A robot's base joint must end its turn softly beyond 175° each way. A moving stop rides in the turning hub and meets a fixed tongue on the deck below. Design the moving stop.

Heights are from the hub's underside, at 50 mm from the joint's axis:
- The hub has a pocket 14 mm wide and 48 mm long, from 3.7 to 9.7 mm up, closed above by the shoulder. Under it a slot 10.4 mm wide and 26 mm long goes through.
- A rubber buffer, Ø14 × 6, lies at each end of the pocket, centred 17 mm from the middle.
- The deck is 3 mm below the hub. Its tongue reaches to 0.5 mm below the hub, from 45 to 55 mm radius, with radial flanks 4.5° apart. At mid-travel it lies half a turn away.
- The joint's peak torque is 82 N m. One stop per robot, 300 robots a year.

At 50 mm, 82 N m pushes with 1,640 N on a tongue that has only 3 mm of height to live in. Impacts come on top, so I use hardened steel: 42CrMo4, milled, then quenched and tempered.

The shoe hangs by a head 13.6 × 20 mm and 5.8 mm thick, which slides in the pocket with 0.2 mm of play and just fills the space between the buffers. A neck 10 mm wide and 14 mm long goes down the slot, which leaves it 6 mm each way before metal meets metal. Solid buffers wouldn't let the shoe use much of that: rubber keeps its volume, and between head and disc only 7 × 14 − 77 = 21 mm² of the pocket is free, so after 21 / 14 = about 1.5 mm the rubber would fill its end and turn hard. I therefore ask the buffers' designer for a Ø6 hole through the middle of each disc; that adds 28 mm² and brings the soft travel to 49 / 14 = 3.5 mm. There the rubber turns hard, 2.5 mm before metal meets metal. The discs keep their outside, so the head fits between them all the same.

The tongue is 2.5 mm high with radial flanks 4.5° apart, so the two tongues meet flat, at 180 − 4.5 = 175.5°. They overlap by 2 mm. The tongue is 3.9 mm thick at mid-radius; loaded 1.5 mm from its root it bends to 1,640 × 1.5 / (10 × 3.9² / 6) = about 97 MPa.

The model, in CadQuery:

```python
"""Stop shoe. Hangs by its head in the hub, between two buffers, and meets the dog, the deck's fixed tongue.
z = 0 is the hub's underside, and z points down to the deck; x points away from the joint's axis."""

import cadquery as cq

PILOT_DEPTH = 1.5
BUFFER_D = 14
BUFFER_H = 6
DECK_Z = 132
SHOULDER_Z = 151.2
DOG_R = 50
DOG_ANGLE = 4.5
DOG_H = 2.5
DOG_L = 26
DOG_W = 10
SHOE_L = 20
SHOE_NECK = 14
SHOE_PLAY = 0.2
HOLLOW_THICK = 8
HOLLOW_HEIGHT = 19

J1_UNIT_Z = DECK_Z - HOLLOW_THICK
J1_OUTPUT_Z = J1_UNIT_Z + HOLLOW_HEIGHT
HUB_LOW = J1_OUTPUT_Z - PILOT_DEPTH
HUB_T = SHOULDER_Z - HUB_LOW
SHOE_LEDGE, SHOE_T = BUFFER_H - HUB_T, BUFFER_H - SHOE_PLAY


def cut_tongue(body):
    for s in (1, -1):
        flank = (
            cq.Workplane("XY")
            .box(2 * DOG_W, DOG_L, DOG_H, centered=(True, True, False))
            .translate((0, s * DOG_L / 2, 0))
            .rotate((-DOG_R, 0, 0), (-DOG_R, 0, 1), s * DOG_ANGLE / 2)
        )
        body = body.cut(flank)
    return body


head = (
    cq.Workplane("XY")
    .workplane(offset=SHOE_LEDGE)
    .rect(BUFFER_D - 2 * SHOE_PLAY, SHOE_L)
    .extrude(-SHOE_T)
    .edges("|Z")
    .fillet(2)
)
neck = (
    cq.Workplane("XY")
    .workplane(offset=SHOE_LEDGE)
    .slot2D(SHOE_NECK, DOG_W, 90)
    .extrude(DOG_H - SHOE_LEDGE)
)
shoe = cut_tongue(head.union(neck))

result = shoe
```
